A stainless vacuum chamber, 670 mm high, needs two uprights on one side wall for light fittings above its lid. The wall is 4 mm sheet, and the uprights stand against it with their centres 160 mm apart.

Heights count from the chamber's floor plate. That plate juts 35 mm out past the wall, and the uprights should start clear of it, at 30 mm. Their tops should stand at least 1,000 mm up; 1,200 mm is the limit. Small 4 mm gussets and a drilled strap are later welded to one of them, so they need flat faces to sit on.

The chamber is turned and tilted through 90 degrees while it is welded. Allow for a careless push of 200 N at the top. Forty a year.

Flat faces for the wall, the gussets and the strap point to square tube, and a stainless chamber calls for the same metal, so I saw lengths of 304 tube, 50 x 50 x 3 mm. No other work is needed before welding.

At 1,075 mm long and starting 30 mm up, the post ends at 1,105 mm. The part above the chamber's wall is then a cantilever of 435 mm. A push of 200 N at its top gives 87 N m, and with a section modulus of about 8,300 mm3 the stress is 10 MPa. A smaller tube would carry that too, but a 50 mm face spreads the weld over more of the thin wall. The 3 mm wall is close to the 4 mm sheet, so both heat alike under the torch.

The model, in build123d:

```python
"""Chamber post, lying along x: x = 0 is its lower end, 30 mm above the chamber's floor plate."""

from build123d import *

CHAMBER_POST = 1075


def point(axis, at, level):
    return {"x": (level, at[0], at[1]), "y": (at[0], level, at[1]), "z": (at[0], at[1], level)}[axis]


def across(axis, level):
    return {"x": Plane.YZ.offset(level), "y": Plane.XZ.offset(-level), "z": Plane.XY.offset(level)}[axis]


def outline(*points):
    """A polygon through (u, v) or (u, v, corner radius)."""
    area = sum(a[0] * b[1] - a[1] * b[0] for a, b in zip(points, points[1:] + points[:1]))
    with BuildSketch() as s:
        Polygon(*[p[:2] for p in points[::1 if area > 0 else -1]], align=None)
        for u, v, r in (p for p in points if len(p) > 2):
            fillet(s.vertices().sort_by_distance((u, v, 0))[0], r)
    return s.sketch


def oblong(u0, u1, v0, v1, r=0):
    return outline(*[(*p, r) if r else p for p in ((u0, v0), (u1, v0), (u1, v1), (u0, v1))])


def square(w, h, r=0, about=(0, 0)):
    return oblong(about[0] - w / 2, about[0] + w / 2, about[1] - h / 2, about[1] + h / 2, r)


def merged(*shapes, less=(), blend=0):
    """The shapes as one, without those in less; blend rounds every corner that is left."""
    with BuildSketch() as s:
        for shape in shapes:
            add(shape)
        if less:
            add([f for shape in less for f in shape.faces()], mode=Mode.SUBTRACT)
        if blend:
            ends = [(e @ t, e % t) for e in s.edges() for t in (0, 1)]
            ways = lambda v: [w for p, w in ends if (p - Vector(v)).length < 1e-4]
            fillet([v for v in s.vertices() if ways(v)[0].cross(ways(v)[1]).length > 0.01], blend)
    return s.sketch


def prism(axis, shape, a, b, mode=Mode.ADD):
    return extrude(across(axis, a) * shape, abs(b - a), dir=point(axis, (0, 0), 1 if b > a else -1), mode=mode)


def tube(length, w, h, wall):
    """Box section along x from 0."""
    prism("x", merged(square(w, h, wall + 1), less=[square(w - 2 * wall, h - 2 * wall, 1)]), 0, length)


with BuildPart() as p:
    tube(CHAMBER_POST, 50, 50, 3)

result = p.part
```
